- The bright round emblem in the middle of a toy robot's chest; it is the first thing a child sees and touches.
- Held by one M4 × 22 screw through its centre, with a pan head 6.2 mm across.
- Behind it: a spacer 9 mm across. The stack from the spacer to the far side of the nut takes 13.8 mm of the screw.
- A bar passes on each side, level with it; the bars' nearest edges are 8.86 mm from its axis.
- The screw is drawn up to 0.1 N m.
- Indoor use; colour all through, no sharp edges; 50,000 a year.

Colour all through and a soft round edge point to a moulding, in ABS. The bars leave a radius of 8.86 mm; the disc takes 8.8 mm, so it is 17.6 mm across. Play in the screw holes can let it touch a bar.

The screw leaves 22 − 13.8 = 8.2 mm. The disc uses 5.4 mm, so the thread passes fully through the nut. The face is dished by 1.26 mm inside a rounded rim, and the back is cored to walls of about 1.4 mm, since a solid disc would sink on its visible side. Under a flat-floored core the rim would be some 2.8 mm thick, twice the wall below it, and could sink along its crest. So the core reaches 1.2 mm further up into the rim, in a round-ended groove 0.9 mm wide along the inside of the outer wall; that leaves the rim 1.1 mm at the thinnest and 1.7 mm at the thickest.

A 7 mm hub carries the clamp straight from head to spacer and stands 1 mm proud at the back, so the rim never bears. At 0.1 N m the screw pulls about 0.1 / (0.2 × 0.004) = 125 N. On some 11 mm² under the head that is 11 MPa, which ABS stands. The gate is at the rim's back edge, out of sight.

The part in CadQuery (millimetres):

```python
"""Chest disc. A dished wheel with a round rim, cored from behind; its hub stands out at the back."""

from math import cos, radians, sin, tan
import cadquery as cq

hole_d = 4.2
draft = 1
edge_r = 0.4
disc_d, disc_h, disc_hub_d, disc_rim, disc_rim_angle, disc_dish = 17.6, 5.4, 7, 3, 55, 1.4
disc_wall, disc_back = 1.4, 1
disc_groove_w, disc_groove_depth = 0.9, 1.2  # here the core reaches up into the rim, so that its crest doesn't sink


def taper(height):
    return height * tan(radians(draft))


def inside_corners(body, height):
    """The body's round edges at that height: here, where the core's floor meets hub and groove, and at the groove's end."""
    return body.edges("%CIRCLE").filter(lambda e: abs(e.Center().z - height) < 0.01).vals()


outer, hub, top, bore = disc_d / 2, disc_hub_d / 2, disc_h - disc_back, hole_d / 2
crest, floor = top - disc_rim / 2, top - disc_dish
groove_side, groove_end = outer - disc_wall - taper(crest), floor - disc_wall + disc_groove_depth

wall = [
    (hub, top), (bore + taper(top), top), (bore, 0), (bore, -disc_back),
    (hub - taper(top), -disc_back), (hub - taper(top), 0), (hub, floor - disc_wall),
    (groove_side - disc_groove_w - taper(disc_groove_depth), floor - disc_wall),
    (groove_side - disc_groove_w, groove_end), (groove_side, groove_end),
    (outer - disc_wall, 0), (outer, 0), (outer - taper(crest), crest),
]
rim_end = (
    outer - disc_rim / 2 * (1 + sin(radians(disc_rim_angle))),
    crest + disc_rim / 2 * cos(radians(disc_rim_angle)),
)
part = (
    cq.Workplane("XZ")
    .polyline(wall)
    .threePointArc((outer - disc_rim / 2, top), rim_end)
    .tangentArcPoint(wall[0], relative=False)
    .close()
    .revolve(360, (0, 0), (0, 1))
)
corners = inside_corners(part, floor - disc_wall) + inside_corners(part, groove_end)

result = part.newObject(corners).fillet(edge_r)
```
